- A sleeve that turns slowly with a robot joint's output and guides cables through the hollow, fast-spinning motor shaft. It also carries the output's angle back to a magnetic encoder.
- Datum: the output hub's front end, mm along the axis.
- Bonded into the hub's 15.02 bore, from a stop at 2 to about 14.7.
- Motor shaft: 17 bore, from 15.3 to 120.5, up to 3,000 rpm. A bush of 15.1 bore steadies the tube from 110.5 to 120.5.
- Encoder ring: 14.62 bore, slid on from the rear, from 121.5 to 125.
- Largest plug to pass: 11.2 across corners.
- Load: leads pushed through, about 100 N.
- 180 a year.

The plug needs 11.2 mm and the bush leaves 15.1, so the tube is 15 mm outside and 12 inside. That leaves a 1.5 mm wall and 1 mm of air to the spinning shaft.

It is turned from 304 bar and ground outside. A straight, smooth tube matters here, because any wobble at the far end reads as an error in the joint's angle. 304 is also almost non-magnetic, which suits a part that ends inside a magnetic encoder.

The tube is 123 mm long. For the last 3.5 mm it steps down to 14.6, so the encoder ring slides on with 0.02 mm of play for adhesive and stops at a shoulder. The ring's height is then set by turning alone.

The bond covers about 600 mm², so 100 N of push loads it by under 0.2 MPa. Both bore ends are chamfered to spare the leads.

The model, in CadQuery:

```python
"""Large centre tube."""

import cadquery as cq

PLATE_RIM = 3
step = 95
tube_d = (15, 12)
pillar = 30
board_z = step + PLATE_RIM + pillar
encoder_z = board_z - 3
shaft_end = encoder_z - 4.5
ring_seat_d = tube_d[0] - 0.4
TUBE_START = 2

outside, bore = tube_d
shoulder = shaft_end + 1
tube = (
    cq.Workplane("XY", origin=(0, 0, TUBE_START))
    .circle(outside / 2)
    .extrude(shoulder - TUBE_START)
    .faces(">Z")
    .workplane()
    .circle(ring_seat_d / 2)
    .extrude(encoder_z - shoulder)
    .faces(">Z")
    .edges()
    .chamfer(0.2)
    .faces(">Z")
    .workplane()
    .hole(bore)
)
tube = tube.faces("<Z").edges().chamfer(0.3)
tube = tube.faces(">Z").edges(cq.selectors.RadiusNthSelector(0)).chamfer(0.3)

result = tube
```
